Under the base plates of a 3D printer hang the motors that lift its bed, and this part sets each motor at its distance; 15 are needed a year. From the motor's axis and front face, the motor is 42.3 mm square, with a 22 mm pilot and four M3 threads 5.5 mm deep on a 31 mm square, repeated as clearance holes in the 4.76 mm base plate above. A coupling 19 mm across turns between 5.7 and 30.7 mm above the face, and its set screws are reached along x. The tips of two M4 screws come 0.7 mm through the base plate at y = ±18.5 mm. The motor weighs 0.3 kg, holds 0.42 N m and may reach 70 °C.

Heat picks the plastic: PETG softens near 80 °C, too close to the motor's 70 °C, while ABS holds to about 100 °C.

The height is 31.24 mm. That clears the coupling by 0.5 mm, and with the base plate makes 36 mm, so M3 x 40 screws from above enter the motor by 4 mm.

A 5 mm floor with a 22.4 mm bore centres the motor's pilot. Above it a tunnel 23 mm wide runs along x, open at both ends for the key, and leaves 2 mm on each side of the coupling. The two walls beside it are 9.5 mm thick and contain the four screws, which load them in compression. Pockets 2 mm deep in their tops take the M4 tips.

It prints on the motor's face with the walls upright, so nothing needs support.

The model, in OpenSCAD:

```openscad
// Motor stool. Holds a NEMA 17 off a plate, with room for its coupling..

$fn = 96;

THICK = 4.76;
CLEAR = 3.4;  // M3
EAR = 5;
KFL_HOLE = 18.5;
NEMA_PILOT = 22;
NEMA_PITCH = 31;
STOOL_H = 36 - THICK;
WIDTH = 39;
DEPTH = 42;
CORNER = 2;
GAP = 23;
NOTCH = 5;
eps = 0.01;

module outline() {
    offset(r = CORNER)
        offset(delta = -CORNER)
            square([WIDTH, DEPTH], center = true);
}

module bore(d, depth) {
    translate([0, 0, -eps])
        cylinder(d = d, h = depth + 2 * eps);
}

difference() {
    linear_extrude(STOOL_H) outline();

    translate([-WIDTH / 2 - 1, -GAP / 2, EAR])
        cube([WIDTH + 2, GAP, STOOL_H - EAR + 1]);

    bore(NEMA_PILOT + 0.4, EAR);

    for (i = [-1, 1], j = [-1, 1])
        translate([i * NEMA_PITCH / 2, j * NEMA_PITCH / 2, 0])
            bore(CLEAR, STOOL_H);

    // room for the tips of the bearing's screws
    for (a = [0, 180])
        rotate([0, 0, a])
            translate([-NOTCH / 2, KFL_HOLE - NOTCH / 2, STOOL_H - 2])
                cube([NOTCH, NOTCH + 1, 3]);
}
```
